Needed: a removable closure for the spare cable exit in a gripper's mounting plate, 400 a year. The exit is a channel 16 mm wide and 5 mm deep in the plate's underside, open at its outer end. Measure x from the plate's centre and z up from its underside. The channel's side walls run from x 45 mm outwards. The plate ends in an arc of 55 mm radius with its apex at x 67; from x 57.5 its underside slopes up, reaching z 3 at the apex. The closure should follow both surfaces. The plate has an M3 thread above the channel at x 53, on the centre line. The gripper's flat cover lies against z 0 as far as x 57.5, so nothing may stand below it there. It carries no load beyond knocks, indoors, and sits in full view beside grey anodised metal.

It is seen next to the plate, so it gets the same 6061 and grey anodising. It is milled on a gripping stock that is faced off afterwards, then tumbled. No tool has to be bought for it.

The cap is 15.8 mm wide, which leaves 0.1 mm a side in the channel, and 4.8 mm high, 0.2 mm less than the channel's depth. Its outer end repeats the 55 mm arc and the slope, so it thins to 1.8 mm at the apex. It starts at x 48, which leaves solid metal behind the screw. One M3 screw is enough, since the channel's walls keep the cap from turning. The screw is countersunk from below so that it clears the cover. The two inner corners are rounded to 1 mm.

The play in height keeps the cap off the cover: with the usual ±0.1 mm on cap and channel, a cap of the full 5 mm can stand up to 0.2 mm below z 0 and hold the plate off the cover. At 4.8 mm it comes flush at worst. The screw draws it up against the channel's ceiling, so its underside and slope lie 0.2 mm above the plate's, and 0.4 mm at most.

The part in OpenSCAD (millimetres):

```openscad
// Cable cap.

$fn = 96;

LENGTH = 115;
PLAY = 0.1;
LOBE_OUT = 9.5;
LOBE_R = 55;
LOBE_RISE = 3;
CAP_W = 16;  // the channel's width
CAP_H = 5;   // the channel's depth
CAP_FROM = 48;
CAP_SCREW_X = 53;
CAP_R = 1;
CLEARANCE = 3.4;   // M3
SUNK_HEAD_D = 6.8; // countersink of an ISO 10642 M3 screw
eps = 0.01;

// A countersunk hole, up from z = 0.
module countersunk(depth) {
    lead = (SUNK_HEAD_D - CLEARANCE) / 2;
    rotate_extrude()
        polygon([
            [0, -eps],
            [SUNK_HEAD_D / 2 + eps, -eps],
            [CLEARANCE / 2, lead],
            [CLEARANCE / 2, depth],
            [0, depth]
        ]);
}

module cap_outline() {
    half = CAP_W / 2 - PLAY;
    apex = LENGTH / 2 + LOBE_OUT;
    intersection() {
        // runs past the apex, so that only the corners at CAP_FROM stay rounded
        offset(r = CAP_R) offset(delta = -CAP_R)
            translate([CAP_FROM, -half])
                square([apex - CAP_FROM + 2 * CAP_R, 2 * half]);
        translate([apex - LOBE_R, 0])
            circle(r = LOBE_R, $fn = 720);
    }
}

// The wedge under the cap's sloping end.
module lobe_slope() {
    x = LENGTH / 2;
    rotate([90, 0, 0])
        linear_extrude(2 * CAP_W, center = true)
            polygon([
                [x, -eps],
                [x + 2 * LOBE_OUT, -eps],
                [x + 2 * LOBE_OUT, 2 * LOBE_RISE],
                [x, 0]
            ]);
}

difference() {
    linear_extrude(CAP_H - 2 * PLAY) // flush with the channel's mouth at worst, with ±0.1 mm on each
        cap_outline();
    lobe_slope();
    translate([CAP_SCREW_X, 0, 0])
        countersunk(CAP_H);
}
```
